Under a trailer's bed hangs a box for a battery and a relay. Its roof and both end walls are one fixed piece. This part is the rest, and comes off downwards for service. Measure from the roof's centre: x forward, y left, depth below the bed.

- Roof: underside at 2 mm depth, with M5 nuts at x = ±90, y = ±102.
- End walls: 360 mm apart over their outsides, 165 mm wide, reaching 58 mm deep, with square lower corners.
- Battery: 200 x 150 x 52 mm, 2.9 kg, centred at x = 70, y = 0. Four M4 threads in its base, 130 x 80 mm apart.
- Relay: 26 mm high, two M4 threads in its base at x = -145 and -105, y = 58.
- A key switch with a 16 mm neck must be reached from the left, at x = -62 and 38 mm deep.
- Spray and stones from below; the units are sealed themselves.
- 30 a year.

Since the roof brings its own end walls, this part needs only a floor and two sides. That makes it a plain channel with two out-turned flanges: four folds in one 2 mm sheet, no corners to weld and no tool to buy. Aluminium 5052 folds well and keeps the pan light for whoever holds it up from below.

It is 360 mm long and 170 mm wide outside. The sides stand 166 mm apart, half a millimetre clear of each end wall's edges. The floor lies 60 mm deep, 2 mm under the end walls, and leaves 6 mm over the battery.

Those 2 mm are for the folds. With the floor only half a millimetre under the end walls, the pan would not quite close: the walls' lower corners would stand 2.12 mm from the centre of the lower folds, whose inside radius is 2 mm, and so run 0.12 mm into the metal. At 60 mm the folds start where the end walls stop, and the half millimetre holds all the way down. The slit under each end wall lets in some spray, which the sealed units stand, and lets it out again.

The flanges reach 112 mm from the middle and take four M5 screws from below. Battery and relay are screwed through the floor, so both come down with the pan. A 16.2 mm hole in the left side takes the key switch.

The model, in CadQuery:

```python
"""Pack pan."""

import cadquery as cq

COVER_T = 2
COVER_BEND = 2
BOX_L = 360
BOX_W = 170
BOX_H = 58
BOX_SCREW = (90, 102)
BOX_UNIT_X = 70
BOX_RELAY_AT = (-125, 58)
BOX_RELEASE_AT = (-62, -38)
DRIVE = (150, 100, 40, 65, 40)
RELAY = (56, 36, 26, 20, 0)
CLEAR = {4: 4.5, 5: 5.5}


def box_pan():
    y, low = BOX_W / 2, -BOX_H - COVER_BEND - COVER_T  # the lower folds start where the end walls stop
    edge = BOX_SCREW[1] + 10
    r, outer = COVER_BEND, COVER_BEND + COVER_T
    return (
        cq.Workplane("YZ", origin=(-BOX_L / 2, 0, 0))
        .moveTo(0, low)
        .lineTo(y - outer, low)
        .tangentArcPoint((outer, outer))
        .lineTo(y, -2 * COVER_T - r)
        .tangentArcPoint((r, r))
        .lineTo(edge, -2 * COVER_T)
        .lineTo(edge, -COVER_T)
        .lineTo(y + r, -COVER_T)
        .tangentArcPoint((-outer, -outer))
        .lineTo(y - COVER_T, low + outer)
        .tangentArcPoint((-r, -r))
        .lineTo(0, low + COVER_T)
        .mirrorY()
        .extrude(BOX_L)
        .copyWorkplane(cq.Workplane("XY"))
        .rarray(2 * BOX_SCREW[0], 2 * BOX_SCREW[1], 2, 2)
        .circle(CLEAR[5] / 2)
        .cutBlind(-10)
        .copyWorkplane(cq.Workplane("XY", origin=(BOX_UNIT_X, 0, -BOX_H)))
        .rarray(2 * DRIVE[3], 2 * DRIVE[4], 2, 2)
        .circle(CLEAR[4] / 2)
        .cutBlind(-10)
    )


def make_pack_pan():
    return (
        box_pan()
        .copyWorkplane(cq.Workplane("XY", origin=(*BOX_RELAY_AT, -BOX_H)))
        .pushPoints([(-RELAY[3], 0), (RELAY[3], 0)])
        .circle(CLEAR[4] / 2)
        .cutBlind(-10)
        .copyWorkplane(cq.Workplane("XZ", origin=(0, BOX_W / 2, 0)))
        .pushPoints([BOX_RELEASE_AT])
        .circle(16.2 / 2)
        .cutBlind(COVER_T)
    )


result = make_pack_pan()
```
